The frame of a two-finger robot gripper holds its motor, guide rail and lid in line. Measure down from the lid's underside, and across from the middle. The lid, 146 x 50 mm, has screws at (±56, ±14) and 4 mm pins at (±44, 0). A 12 mm wide guide rail, 144 mm long with five M3 screws at 25 mm pitch, hangs from a seat at 94 mm; its carriages are 27 mm wide. The spindle's axis is at 72 mm. Its motor, 44 mm wide and from 22 to 87 mm down, bolts to a wall 20 mm behind the middle by two M4 screws at ±17 mm, 58 mm down. Each jaw passes the rail in front, between 17 and 22 mm from the middle, and its outer face must stop at 63 mm. A 2 mm cover closes the front at 23 mm, with four M3 screws at ±68 mm, 16 and 84 mm down. The fingers grip with 140 N, 201 mm down. We need 150 a year.

Spindle and rail must stay parallel while the grip tries to bend them apart: 140 N x (201 - 72) mm = 18 N m. One block of 6061-T6, milled on six sides, keeps all seats in one piece.

The rail hangs under a 6 mm floor. Taken alone, 38 mm wide less a screw hole, the floor has 210 mm³ and sees 86 MPa. The 5 mm back wall and the rail reduce that further.

A pocket open to the front takes the motor and jaws, with 6 mm corners for the cutter. Its end walls, 10 mm thick, stand at ±63 mm and are the jaws' outer stops. In front of the rail the floor is cut away from 13 mm outward, so the jaws' webs can pass. The 10 mm roof takes the lid's M4 threads and two reamed pin holes. Motor screws enter from behind, countersunk. The outside is painted.

The model, in FreeCAD:

```python
"""Gripper body. x runs along the jaws, y to the front and z up; z = 0 is the tool flange's face, 36 mm above the lid's underside, with an adapter and the lid between."""

import FreeCAD as App
import Part
from FreeCAD import Vector

PITCH = {3: 0.5, 4: 0.7, 5: 0.8, 6: 1, 8: 1.25, 10: 1.5, 16: 2}
CLEAR = {3: 3.4, 4: 4.5, 5: 5.5, 6: 6.6, 8: 9, 10: 11}


class ADAPTER:
    height = 28


class LID:  # stays on the adapter when the gripper is changed; its fixings
    t = 8
    screws = (56, 14)
    pins = 44
    pin = 4


class GRIP:
    length = 146
    width = 50
    top = -ADAPTER.height - LID.t
    bottom = -140
    roof = 10
    back = 5
    inside = 63
    corner = 6
    floor = -124
    rail_at = -130
    channel = 28
    cover = 2
    spindle_z = -108
    motor_screws = (17, -94)
    recess = (30, 40, -66)
    cover_screws = (68, (-52, -120))


class RAIL:  # MGN12H
    holes = (-50, -25, 0, 25, 50)
    block_width = 27


X, Y, Z = Vector(1, 0, 0), Vector(0, 1, 0), Vector(0, 0, 1)


def drill(shape, places, out, d, depth, kind="plain", blind=False, sink=0):
    """Cuts like holes. Each place lies in the face, with out pointing out of it. kind: plain, tap or ream; sink: a countersink's diameter."""
    drill_d, drill_depth = d, depth
    if kind == "tap":
        drill_d = round(d - PITCH[d], 1)
        if blind:
            drill_depth += 3 * PITCH[d]
    elif kind == "ream":
        drill_d = d - 0.2
        if blind:
            drill_depth += min(1, d / 6)
    for p in places:
        shape = shape.cut(Part.makeCylinder(d / 2, depth, p, -out))
        if drill_depth > depth:
            shape = shape.cut(Part.makeCylinder(drill_d / 2, drill_depth, p, -out))
        if sink:
            shape = shape.cut(Part.makeCone(sink / 2, d / 2, (sink - d) / 2, p, -out))
    return shape


def both(a):
    return (-a, a)


def grid(xs, ys, zs):
    return [Vector(x, y, z) for x in xs for y in ys for z in zs]


def block(xs, ys, zs):
    return Part.makeBox(xs[1] - xs[0], ys[1] - ys[0], zs[1] - zs[0], Vector(xs[0], ys[0], zs[0]))


def edges_along(shape, axis):
    return [e for e in shape.Edges if abs(e.tangentAt(e.FirstParameter).dot(axis)) > 0.99]


GRIP_OPEN = GRIP.width / 2 - GRIP.cover  # the face that the cover lies on

g = GRIP
piece = block(both(g.length / 2), (-g.width / 2, GRIP_OPEN), (g.bottom, g.top))
piece = piece.makeFillet(4, [e for e in edges_along(piece, Y) if e.CenterOfMass.z < g.bottom + 1])

pocket = block(both(g.inside), (-g.width / 2 + g.back, GRIP_OPEN), (g.floor, g.top - g.roof))
piece = piece.cut(pocket.makeFillet(g.corner, edges_along(pocket, Y)))
piece = piece.cut(block(both(g.length), (-g.channel / 2, g.width), (g.bottom - 1, g.rail_at)))
piece = piece.cut(block(both(g.inside), (RAIL.block_width / 2 - 0.5, g.width), (g.rail_at - 1, g.floor + g.corner)))

width, height, z = g.recess
for s in (-1, 1):
    end = s * g.length / 2
    recess = block((end - 1.5, end + 1.5), both(width / 2), (z - height / 2, z + height / 2))
    piece = piece.cut(recess.makeFillet(4, edges_along(recess, X)))

# lid
piece = drill(piece, grid(both(LID.screws[0]), both(LID.screws[1]), [g.top]), Z, 4, g.roof, "tap")
# pins
piece = drill(piece, grid(both(LID.pins), [0], [g.top]), Z, LID.pin, 6, "ream", True)
# rail
piece = drill(piece, grid(RAIL.holes, [0], [g.rail_at]), -Z, 3, g.floor - g.rail_at, "tap")
# motor
motor_x, motor_z = g.motor_screws
piece = drill(piece, grid(both(motor_x), [-g.width / 2], [motor_z]), -Y, CLEAR[4], g.back, sink=8.96)
# cover
piece = drill(piece, grid(both(g.cover_screws[0]), [GRIP_OPEN], g.cover_screws[1]), Y, 3, 7, "tap", True)
# ends
for s in (-1, 1):
    piece = drill(piece, [Vector(s * g.length / 2, 0, g.spindle_z)], X * s, 5, g.length / 2 - g.inside)

result = piece.removeSplitter()
Part.show(result)
```
